Covers a depth camera that looks out through the plastic shell of an indoor robot.

- The camera works in near infrared. Its face is 90 × 25 mm and stands 4 to 16 mm behind the cover.
- People should not notice the camera.
- Seat: a rebate in the shell's outside, 108 × 25 mm, 2 mm deep, with 4 mm corner radii. Inside it a ledge 2 mm wide runs all round.
- The shell is painted nylon, which grows and shrinks with damp.
- The outside must be flush, since it is wiped daily with disinfectant, and no liquid may get in.
- Stray UV-C reaches it from the room. There is no load beyond a wiping hand.
- 200 a year, two to a robot.

The pane must pass infrared and look dark, so it is black infrared-passing acrylic. The shape is flat with one outline, and laser cutting gives it a clean edge without a tool. The heat leaves that edge in tension, and a disinfectant with alcohol would craze it, so the panes are annealed at 80 °C after cutting and cooled slowly before they are sealed in.

At 2 mm thick it fills the rebate's depth and lies flush, so a cloth finds no step. The outline is 107 × 24 mm with 3.5 mm corners. That leaves a joint of 0.5 mm all round for elastic sealant, which keeps liquid out and gives a little as the nylon moves. A pane cut to the full 108 × 25 mm would be squeezed when the shell shrinks.

The ledge still supports 1.5 mm of the pane's edge, enough against a wiping hand. There are no holes or clips, so nothing interrupts the view or the seal.

CAD program (CadQuery, mm):

```python
"""Window."""

import cadquery as cq

WINDOW_W = 108
WINDOW_H = 25
WINDOW_R = 4
WINDOW_JOINT = 0.5
WINDOW_T = 2


def make_window():
    return (
        cq.Workplane("XY")
        .box(
            WINDOW_W - 2 * WINDOW_JOINT,
            WINDOW_H - 2 * WINDOW_JOINT,
            WINDOW_T,
            centered=(True, True, False),
        )
        .edges("|Z")
        .fillet(WINDOW_R - WINDOW_JOINT)
    )


result = make_window()
```
